- This part lifts a stack of microplates by the ends of its lowest plate (127.76 mm long) and lets it down again. Heights below are from the base plate's top, widths from the bay's middle.
- Two fixed 6 mm steel rods stand 51 mm to either side, 101 mm high, in an aluminium base. They guide it.
- A cam, its axis 44 mm up, touches it at 52 mm and raises it 34 mm. The contact wanders 23 mm sideways; the nose sweeps a 42 mm radius. Only weight returns the part.
- At rest it stays below 111 mm, where a shuttle passes. Raised, it holds the plate above lips at 142 mm.
- A fixed plate 111 mm wide, underside at 96 mm, covers the cam. The shuttle is open from 54 mm outwards.
- Room across the rods' line: 15 mm each way.
- Load 50 N; 4 to 40 °C; wiped with 70% ethanol.
- 500 a year.

The pad has to reach round a fixed plate and slide freely on two rods. I mill it from acetal, which runs dry on steel and withstands ethanol. One flat outline, 28 mm thick, gives a crossbar, two legs and two horns.

- **Horns:** they start 57 mm out, 1.5 mm clear of the fixed plate, and reach 6.9 mm under each plate end. Their tops rest at 110 mm and rise to 144 mm, 2 mm above the lips. The radii at their feet are 4 mm, and at full lift they pass the fixed plate's lower edges by 0.8 mm. Radii of 5.5 mm would pass by only 0.19 mm, and the pad can tilt 0.26 mm nearer in its bores' play, so it would rub.
- **Crossbar:** 8 mm thick. Half the stack at 60 mm from the middle bends it with 25 x 60 / 299 = 5.0 N/mm², little for acetal.
- **Legs:** their inner faces, 44 mm out, clear the cam's nose by 2 mm. They make the bores 59 mm long, so the off-centre push loads the bore ends with only 50 x 23 / 59 = 19 N.
- **Bores:** 6.25 mm. Over 20 K the acetal outgrows the base by 102 x 87e-6 x 20 = 0.18 mm, within the 0.25 mm of play.

The part in CadQuery (millimetres):

```python
"""Lift pad. z = 0 lies 24 mm below the base plate's top."""

import cadquery as cq

BASE_TOP = 24
CAM_Z = 68
LIFT_RADIUS = 8
PAD_HALF, PAD_WIDTH, PAD_TOP, PAD_FOOT, PAD_ROD_X, PAD_BORE = 65, 28, 134, BASE_TOP + 1, 51, 6.25

face = CAM_Z + LIFT_RADIUS
half = [
    (44, face),
    (44, PAD_FOOT),
    (58, PAD_FOOT),
    (PAD_HALF, face),
    (PAD_HALF, PAD_TOP),
    (PAD_HALF - 8, PAD_TOP),
    (PAD_HALF - 8, face + 8),
]

pad = (
    cq.Workplane("XZ")
    .polyline(half + [(-x, z) for x, z in reversed(half)])
    .close()
    .extrude(PAD_WIDTH / 2, both=True)
)

# the inner corners below the bridge, then those above it, which must clear the fixed plate at full lift
pad = (
    pad.edges("|Y")
    .edges(cq.selectors.BoxSelector((-PAD_HALF + 5, -1, face - 1), (PAD_HALF - 5, 1, face + 1)))
    .fillet(5.5)
    .edges("|Y")
    .edges(cq.selectors.BoxSelector((-PAD_HALF + 5, -1, face + 7), (PAD_HALF - 5, 1, face + 9)))
    .fillet(4)
)

# both bores guide, with play enough for the acetal to grow
bores = (
    cq.Workplane("XY", origin=(0, 0, PAD_FOOT))
    .pushPoints([(-PAD_ROD_X, 0), (PAD_ROD_X, 0)])
    .circle(PAD_BORE / 2)
    .extrude(face + 12 - PAD_FOOT)
)

result = pad.cut(bores)
```
